I need the piece that carries the tow ball on the stern of a tracked robot. The stern is a flat upright aluminium wall, 6 mm thick. Four M10 bolts go through it, 38 mm to each side of the centreline, at 195 and 245 mm above the floor. The ball's centre must sit 150 mm behind the wall and 375 mm above the floor. The ball is bought: its 46 mm foot rests 65 mm below its centre, on an M20 shank 32 mm long that takes a lock nut.

Normal towing is light, but a jammed trailer can load the ball with 3,400 N rearward before the tracks slip, plus 200 N down, and the piece must not yield. Sockets on the wall limit you to 95 mm each side of the centreline and 335 mm above the floor. Outdoors, wet and muddy. 40 a year.

The ball's foot lies level and the bolts lie in an upright wall, so one folded angle does the job without a weld in the bend. I laser-cut it from 10 mm S355 and fold it once, with a 20 mm inner radius, twice the thickness.

The worst section is the upright leg at the upper bolts. The pull acts 130 mm above them: 3,400 × 0.130 + 200 × 0.145 = 471 N m. At 120 mm width, less two 11 mm holes, the section modulus is 98 × 10² / 6 = 1,633 mm³, so 288 MPa against a yield of 355. That settles width and thickness.

The upper face of the arm is at 310 mm, where the ball's foot rests. The arm runs 35 mm past the centre of the ball's 20.5 mm hole, so the 46 mm foot is fully supported. The shank leaves 22 mm under the plate for its nut.

CAD program (FreeCAD, mm):

```python
"""Hitch bracket. x points forward, with the wall's outer face at x = -610; y runs from the centreline and z up from the floor."""

import math
import FreeCAD as App
import Part
from FreeCAD import Vector

CLEARANCE = {3: 3.4, 4: 4.5, 5: 5.5, 6: 6.6, 8: 9, 10: 11, 12: 13.5, 16: 17.5}
HULL_SKIN = 6
STERN = -610
BALL = (-760, 0, 375)  # the middle of the 50 mm tow ball
HITCH_Z, HITCH_T, HITCH_Y = 310, 10, 60
HITCH_FOOT = 170
HITCH_R = 20  # inner radius of the bend
NX = Vector(-1, 0, 0)
PZ = Vector(0, 0, 1)
SIDES = (-1, 1)
HITCH_BOLTS = [Vector(STERN - HITCH_T, s * 38, z) for s in SIDES for z in (195, 245)]


def strip(t):
    """The section of the bent sheet, on the plane y = -HITCH_Y."""
    end = BALL[0] - 35
    r = HITCH_R + t
    cx, cz = STERN - r, HITCH_Z - r

    def at(x, z):
        return Vector(x, -HITCH_Y, z)

    def bend(radius):
        k = radius * math.sqrt(0.5)
        return Part.Arc(at(cx + radius, cz), at(cx + k, cz + k), at(cx, cz + radius)).toShape()

    edges = [
        Part.makeLine(at(STERN, HITCH_FOOT), at(STERN, cz)),
        bend(r),
        Part.makeLine(at(cx, HITCH_Z), at(end, HITCH_Z)),
        Part.makeLine(at(end, HITCH_Z), at(end, HITCH_Z - t)),
        Part.makeLine(at(end, HITCH_Z - t), at(cx, HITCH_Z - t)),
        bend(HITCH_R),
        Part.makeLine(at(STERN - t, cz), at(STERN - t, HITCH_FOOT)),
        Part.makeLine(at(STERN - t, HITCH_FOOT), at(STERN, HITCH_FOOT)),
    ]
    return Part.Face(Part.Wire(edges))


bracket = strip(HITCH_T).extrude(Vector(0, 2 * HITCH_Y, 0))

# Clearance holes for the M10 bolts
grip = HITCH_T + HULL_SKIN
holes = [Part.makeCylinder(CLEARANCE[10] / 2, grip, seat - NX * grip, NX) for seat in HITCH_BOLTS]
holes.append(Part.makeCylinder(20.5 / 2, HITCH_T, Vector(BALL[0], 0, HITCH_Z - HITCH_T), PZ))

result = bracket.cut(holes)
Part.show(result)
```
